This robot link joins shoulder and elbow, parallel axes 870 mm apart, and takes 3550 N m at the shoulder, 8400 at peaks, in dust and coolant mist; 1000 are needed a year. Measured sideways from the forearm's plane, the shoulder reducer's face lies at 185 mm (270 mm pilot, eighteen M10 on a 244 mm circle, six M16 on 194) and the elbow's at 165 mm (182 mm pilot, twelve M12 on 152 and 110, six M10 on 154), each in three groups 120° apart, one toward the other axis, with one dowel. With the link upright, the shoulder's dowel (10 mm) stands 46 mm in front of its axis and 113 mm below it, the elbow's (8 mm) 48 mm behind its axis and 64 mm below it. The link closes both reducers' grease rooms and needs an R3/8 outlet to each. A 10 mm pin to the turret, 31 mm in front of the shoulder axis and 200 mm above it, and a 6 mm pin to the forearm's casing, 56 mm in front of the elbow axis and 146 mm below it, set the zeros. It carries two harness guides on its outer side, on M6 pairs 90 mm apart, 282 and 557 mm above the shoulder, and ends the travel against a turret buffer at −91°, the turret at +140° and a 40 mm elbow stop, on a 153 mm radius, at −82° and +208°.

The forearm's weight hangs to one side of this link, so it is twisted as well as bent. A closed box handles both. I cast it in ductile iron round one sand core, which suits this size and number, and mill it from both sides.

The upper beam is about 204 mm wide, 108 deep and 9 mm in the wall. With the whole 8400 N m on it, a square-cornered box of that size sees about 30 MPa. Two holes of about 80 mm in the inner side hold the core and let the sand out, close to the neutral axis of the main bending.

The hubs are solid flanges, 33 mm thick at the shoulder and 26 mm at the elbow, with the screw heads sunk in from outside. Each reducer sits in a shallow machined bore, 7 mm deep. Blocks for the stops and bosses for the guides are cast on, so nothing is welded or bolted on to take a blow.

The part in CadQuery (millimetres):

```python
"""Lower arm."""

import math
import cadquery as cq

SHOULDER_OUT, SHOULDER_UP = 145, 540
LOWER_ARM = 870
STOCK = 3  # on the machined faces of castings
EDGE = 0.5  # lead-in on turned edges, and the break on cut edges that a hand meets
LEAD_IN = 1  # on the bores of castings
CLEAR = {3: 3.4, 4: 4.5, 5: 5.5, 6: 6.6, 8: 9, 10: 11, 12: 13.5, 16: 17.5, 20: 22}
COUNTERBORE = {5: 9.5, 6: 11, 8: 14, 10: 17.5, 12: 20, 16: 25}
PITCH = {3: 0.5, 4: 0.7, 5: 0.8, 6: 1, 8: 1.25, 10: 1.5, 12: 1.75, 16: 2, 20: 2.5, 9.728: 0.907, 16.662: 1.337}
TAP_DRILL = {3: 2.5, 4: 3.3, 5: 4.2, 6: 5, 8: 6.8, 10: 8.5, 12: 10.2, 16: 14, 20: 17.5, 9.728: 8.8, 16.662: 15.5}
R3_8 = 16.662
DOWEL_LONG = {6: 16, 8: 20, 10: 30}


def facing(origin, out, x=(1, 0, 0)):
    """A frame at origin whose z points along out."""
    return cq.Location(cq.Plane(origin, x, out))


def up(z):
    return cq.Location((0, 0, z))


def down(z):
    """A face at z that looks toward -z."""
    return cq.Location((0, 0, z), (1, 0, 0), 180)


ALONG_Y = facing((0, 0, 0), (0, 1, 0))
ELBOW_AXIS = up(LOWER_ARM) * ALONG_Y  # in the lower arm


def polar(radius, angle):
    return radius * math.cos(math.radians(angle)), radius * math.sin(math.radians(angle))


def groups_of(pcd, middles, offsets):
    return tuple(polar(pcd / 2, middle + way * offset) for middle in middles for offset in offsets for way in (-1, 1))


def mirrored(spots):
    """The same holes, seen from the other side."""
    return tuple((u, -v) for u, v in spots)


def fillets(points):
    """Each corner (x, y, radius) of an outline as the start, middle and end of its arc; a sharp corner as one point."""
    out = []
    for before, corner, after in zip([points[-1], *points[:-1]], points, [*points[1:], points[0]]):
        p = cq.Vector(*corner[:2])
        if len(corner) < 3 or not corner[2]:
            arc = (p,)
        else:
            a, b = (cq.Vector(*before[:2]) - p).normalized(), (cq.Vector(*after[:2]) - p).normalized()
            half = math.acos(a.dot(b)) / 2
            leg = corner[2] / math.tan(half)
            arc = (p + a * leg, p + (a + b).normalized() * (corner[2] / math.sin(half) - corner[2]), p + b * leg)
        out.append([v.toTuple()[:2] for v in arc])
    return out


def outline(points, plane="XY"):
    """A closed wire through corners (x, y) or (x, y, radius)."""
    corners = fillets(points)
    wire = cq.Workplane(plane).moveTo(*corners[0][-1])
    for corner in [*corners[1:], corners[0]]:
        wire = wire.lineTo(*corner[0])
        if len(corner) == 3:
            wire = wire.threePointArc(corner[1], corner[2])
    return wire.close()


def round_body(points, at=cq.Location()):
    """A body of revolution through corners (radius, z) or (radius, z, fillet)."""
    return outline(points, "XZ").revolve(360, (0, 0, 0), (0, 1, 0)).val().moved(at)


def boss(d, z0, z1, at, edge):
    """A cast boss that narrows from z0 to its rounded top at z1."""
    return round_body([(0, z0), (d / 2 + 0.03 * abs(z1 - z0), z0), (d / 2, z1, edge), (0, z1)], at)


def pad(points, z0, z1, at, edge=2, draft=1.5):
    """A cast pad with that outline at z0, drafted toward its rounded top at z1."""
    solid = outline(points).extrude(abs(z1 - z0), taper=draft).faces(">Z").edges().fillet(edge).val()
    return (solid if z1 > z0 else solid.mirror("XY")).moved(at * up(z0))


def oblong(x0, x1, y0, y1, radius=0):
    return [(x0, y0, radius), (x1, y0, radius), (x1, y1, radius), (x0, y1, radius)]


def bodies(*shapes):
    return cq.Workplane().add(list(shapes))


def holes(face, spots, d, depth, thread=0, sink_d=0, sink=0, edge=0):
    """Cutters for holes in a face whose z points out of the metal. thread: tapped so deep; sink: depth of the counterbore; edge: chamfer at the mouth. Threads stand at their major diameter."""
    core = TAP_DRILL[d] if thread else d
    top, r = 0.01, (sink_d or d) / 2
    profile = [(0, top)]
    profile += [(r + edge + top, top), (r, -edge)] if edge else [(r, top)]
    if sink:
        profile += [(r, -sink), (d / 2, -sink)]
    if thread:
        profile += [(d / 2, -thread), (core / 2, -thread)]
    tool = round_body([*profile, (core / 2, -depth), (0, -depth - 0.3 * core)])
    return bodies(*(tool.moved(face * cq.Location((u, v, 0))) for u, v in spots))


def tapped(face, spots, size, thread):
    return holes(face, spots, size, thread + 3 * PITCH[size], thread)


def cleared(face, spots, size, depth, sink):
    return holes(face, spots, CLEAR[size], depth, sink_d=COUNTERBORE[size], sink=sink, edge=EDGE)


def dowelled(face, spots, d):
    """H7, for half of a dowel's length."""
    return holes(face, spots, d, DOWEL_LONG[d] / 2 + 1.5)


def zero_hole(face, d, depth):
    """H7. At its axis's zero it lines up with another across the joint, for the pin or gauge by which the encoder is set."""
    return holes(face, ((0, 0),), d, depth, edge=EDGE)


def seat(face, d, depth):
    """The cutter for a bore with its lead-in."""
    r = d / 2
    return round_body([(0, STOCK), (r + LEAD_IN, STOCK), (r + LEAD_IN, 0), (r, -LEAD_IN), (r, -depth), (0, -depth)], face)


def section(x, y0, y1, z0, z1, n, mid, slope):
    """The outline across X at x: y0 to y1 wide at height mid, z0 to z1 high. n (above, below): 2 an ellipse, 6 nearly square. Both halves lean in from mid by slope, the draft."""
    y, half, edges = (y0 + y1) / 2, (y1 - y0) / 2, []
    for high, power in zip((z1 - mid, z0 - mid), n):
        lean = min(slope * abs(high), 0.6 * half)
        turns = [k * math.pi / 400 for k in range(401)]
        rise = [abs(math.sin(t)) ** (2 / power) if 0 < k < 400 else 0 for k, t in enumerate(turns)]
        fine = [cq.Vector(x, y + (half - lean * r) * math.copysign(abs(math.cos(t)) ** (2 / power), math.cos(t)), mid + high * r) for t, r in zip(turns, rise)]
        run = [0]
        for a, b in zip(fine, fine[1:]):
            run.append(run[-1] + (b - a).Length)
        points, i = [fine[0]], 0
        for k in range(1, 16):
            s = run[-1] * k / 16
            while run[i + 1] <= s:
                i += 1
            points.append(fine[i] + (fine[i + 1] - fine[i]) * ((s - run[i]) / (run[i + 1] - run[i])))
        points.append(fine[-1])
        ways = [cq.Vector(0, -lean, way * high).normalized() * (run[-1] / 16) for way in (1, -1)]
        edges.append(cq.Edge.makeSpline(points, tangents=ways, parameters=[float(k) for k in range(17)], scale=False))
    return cq.Wire.assembleEdges(edges)


def even(rows):
    """Rows at even steps, on curves that pass through the given ones and never overshoot them."""
    flat = [(*r[:5], *r[5]) for r in rows]
    steps = [math.hypot(b[0] - a[0], max(abs(v - u) for u, v in zip(a[1:5], b[1:5]))) for a, b in zip(flat, flat[1:])]
    rates = [[(v - u) / h for u, v in zip(a, b)] for a, b, h in zip(flat, flat[1:], steps)]
    slopes = [rates[0], *([2 * p * q / (p + q) if p * q > 0 else 0 for p, q in zip(a, b)] for a, b in zip(rates, rates[1:])), rates[-1]]
    out, count = [], min(max(round(sum(steps) / 25), 10), 32)
    for i in range(count):
        s, k = i * sum(steps) / (count - 1), 0
        while k < len(steps) - 1 and s > steps[k]:
            s, k = s - steps[k], k + 1
        t, h = s / steps[k], steps[k]
        r = [(1 + 2 * t) * (1 - t) ** 2 * a + t * (1 - t) ** 2 * h * p + t * t * (3 - 2 * t) * b + t * t * (t - 1) * h * q for a, b, p, q in zip(flat[k], flat[k + 1], slopes[k], slopes[k + 1])]
        out.append((*r[:5], (r[5], r[6])))
    return out


def flowing(rows, mid, at, draft=1.5):
    """A smooth solid along X through rows (x, y0, y1, z0, z1, n), widest at z = mid, where its mould parts."""
    wires = [section(*row, mid, math.tan(math.radians(draft))).moved(at) for row in even(rows)]
    return cq.Workplane(obj=cq.Solid.makeLoft(wires))


GUIDE_SCREWS = 90
LOW_GUIDE_SPOTS = ((18, -GUIDE_SCREWS / 2), (18, GUIDE_SCREWS / 2))
LOW_GUIDE_AT = facing((0, -247, 300), (0, -1, 0), (0, 0, -1))  # on the lower arm
HIGH_GUIDE_SPOTS = ((104, -GUIDE_SCREWS / 2), (104, GUIDE_SCREWS / 2))
HIGH_GUIDE_SEAT = facing((0, -275, 661), (0, -1, 0), (0, 0, -1))  # the face of the bosses that the upper harness guide lies on
SHOULDER_OUTPUT = -185
SHOULDER_FACE = -218
SHOULDER_GROUPS = (30, 150, 270)
SHOULDER_SMALL, SHOULDER_LARGE = groups_of(244, SHOULDER_GROUPS, (5.5, 16.5, 27.5)), groups_of(194, SHOULDER_GROUPS, (9,))
SHOULDER_DOWEL = dowelled(ALONG_Y * up(SHOULDER_OUTPUT), [polar(122, 68)], 10)
SHOULDER_ZERO = (176, 740)
ELBOW_OUTPUT = -165
ELBOW_FACE = -191
ELBOW_GROUPS = (90, 210, 330)
ELBOW_LARGE, ELBOW_SMALL = groups_of(152, ELBOW_GROUPS, (9,)) + groups_of(110, ELBOW_GROUPS, (11,)), groups_of(154, ELBOW_GROUPS, (25,))
ELBOW_DOWEL = dowelled(ELBOW_AXIS * up(ELBOW_OUTPUT), [polar(80, 127)], 8)
ARM_PARTING = -178
ARM_FRAME = facing((0, 0, 0), (0, 1, 0), (0, 0, 1))  # rows: along the arm, rear and front, outer and inner side
ARM_ROWS = [(20, -149, 149, -230, -110, (5, 4)), (110, -137, 137, -244, -108, (6.5, 4.5)), (250, -108, 108, -244, -108, (7, 4.5)), (350, -104, 104, -247, -128, (5.5, 4.5)),
            (460, -102, 102, -272, -164, (4, 4.5)), (620, -102, 102, -272, -166, (4, 4.5)), (745, -110, 110, -272, -166, (4, 4.5)), (800, -116, 116, -250, -150, (4, 4)), (862, -118, 118, -187, -144, (4, 3))]
ARM_ROOM_ROWS = [(172, -104, 104, -230, -121, (4, 4)), (250, -95, 95, -234, -119, (5, 4.5)), (350, -93, 93, -238, -146, (4.5, 4.5)), (460, -93, 93, -263, -174, (4, 4.5)),
                 (620, -93, 93, -263, -175, (4, 4.5)), (728, -97, 97, -260, -177, (4, 4))]
ARM_ROOM_MID = -200
CORE_HOLES, CORE_HOLE_D = (310, 590), 80
SHOULDER_HUB = [(0, SHOULDER_FACE), (143, SHOULDER_FACE, 5), (155, -203, 25), (156, ARM_PARTING), (154, -104, 4), (0, -104)]
SHOULDER_POCKET = [(0, -178), (141, -178, 2), (143, -100), (0, -100)]
SHOULDER_SCOOP = [(0, SHOULDER_FACE), (139, SHOULDER_FACE, 6), (162, -250), (162, -260), (0, -260)]
ELBOW_HUB = [(0, ELBOW_FACE), (108, ELBOW_FACE, 6), (123.5, -183, 5), (124, ARM_PARTING), (122.5, -128, 3), (0, -128)]
ELBOW_POCKET = [(0, -158), (101, -158, 2), (102, -120), (0, -120)]
ELBOW_SCOOP = [(0, ELBOW_FACE), (88, ELBOW_FACE, 6), (108, -280), (0, -280)]
SHOULDER_FACE_AT, ELBOW_FACE_AT = ALONG_Y * down(SHOULDER_FACE), ELBOW_AXIS * down(ELBOW_FACE)
ARM_BOLTS = (cleared(SHOULDER_FACE_AT, mirrored(SHOULDER_SMALL), 10, 35, 11), cleared(SHOULDER_FACE_AT, mirrored(SHOULDER_LARGE), 16, 35, 17),
             cleared(ELBOW_FACE_AT, mirrored(ELBOW_LARGE), 12, 28, 13), cleared(ELBOW_FACE_AT, mirrored(ELBOW_SMALL), 10, 28, 11))
ARM_PLUGS = (holes(SHOULDER_FACE_AT, ((20, -80),), R3_8, 36, 13), holes(ELBOW_FACE_AT, ((0, 62),), R3_8, 29, 13))  # grease outlets
ELBOW_ZERO, ELBOW_BLOCK_TOP = (56, -146), -140
ELBOW_BLOCK, ELBOW_BAR = oblong(80, 138, 107, 148, 6), oblong(-19, 100, 108, 166, 6)  # the elbow's stop meets the block at -82 degrees, and the bar's rear end at 208
SHOULDER_BLOCKS = ((oblong(-140, -84, -250, -205, 8), (-88, -228)), (oblong(60, 98, -262, -232, 6), (-92,)))  # rear and front stop: outline, y of the ends
HUB_PADS = ((oblong(145, 161, -12, 24, 3), (-160, -198), ALONG_Y), (oblong(112, 129, -24, 8, 3), (-160, -186), ELBOW_AXIS))
ARM_ZERO_AT = facing((SHOULDER_ZERO[0] - SHOULDER_OUT, -88, SHOULDER_ZERO[1] - SHOULDER_UP), (0, 1, 0))
ARM_HOLES = (*ARM_BOLTS, *ARM_PLUGS, tapped(LOW_GUIDE_AT, LOW_GUIDE_SPOTS, 6, 15), tapped(HIGH_GUIDE_SEAT, HIGH_GUIDE_SPOTS, 6, 15), SHOULDER_DOWEL, ELBOW_DOWEL,
             zero_hole(ARM_ZERO_AT, 10, 16), zero_hole(ELBOW_AXIS * cq.Location((ELBOW_ZERO[0], -ELBOW_ZERO[1], ELBOW_BLOCK_TOP)), 6, 12))
ARM_SEATS = (seat(ALONG_Y * up(-178), 270, 7), seat(ELBOW_AXIS * up(-158), 182, 7))


def lower_arm_room():
    core = [(0, -200), (CORE_HOLE_D / 2, -200), (CORE_HOLE_D / 2 - 3, -70), (0, -70)]
    return flowing(ARM_ROOM_ROWS, ARM_ROOM_MID, ARM_FRAME).union(bodies(*(round_body(core, up(z) * ALONG_Y) for z in CORE_HOLES)))


def lower_arm_skin():
    guides = [boss(26, -10, 0, face * cq.Location((u, v, 0)), 1.5) for face, spots in ((LOW_GUIDE_AT, LOW_GUIDE_SPOTS), (HIGH_GUIDE_SEAT, HIGH_GUIDE_SPOTS)) for u, v in spots]
    blocks = [*((*block, ALONG_Y) for block in SHOULDER_BLOCKS), (ELBOW_BLOCK, (ELBOW_BLOCK_TOP,), ELBOW_AXIS), *HUB_PADS]
    pads = [pad(corners, ARM_PARTING, end, axis) for corners, ends, axis in blocks for end in ends]
    return (
        flowing(ARM_ROWS, ARM_PARTING, ARM_FRAME)
        .cut(bodies(round_body(SHOULDER_SCOOP, ALONG_Y * up(1)), round_body(ELBOW_SCOOP, ELBOW_AXIS * up(1))))
        .union(bodies(round_body(SHOULDER_HUB, ALONG_Y), round_body(ELBOW_HUB, ELBOW_AXIS)))
        .union(bodies(*guides))
        .union(bodies(*pads, boss(24, -30, 0, ARM_ZERO_AT, 2)))
        .union(bodies(pad(ELBOW_BAR, ARM_PARTING + 4, ELBOW_BLOCK_TOP, ELBOW_AXIS)))
        .cut(bodies(round_body(SHOULDER_POCKET, ALONG_Y), round_body(ELBOW_POCKET, ELBOW_AXIS)))
    )


arm = lower_arm_skin().cut(lower_arm_room()).cut(bodies(*ARM_SEATS))
for pattern in ARM_HOLES:
    arm = arm.cut(pattern)

result = arm
```
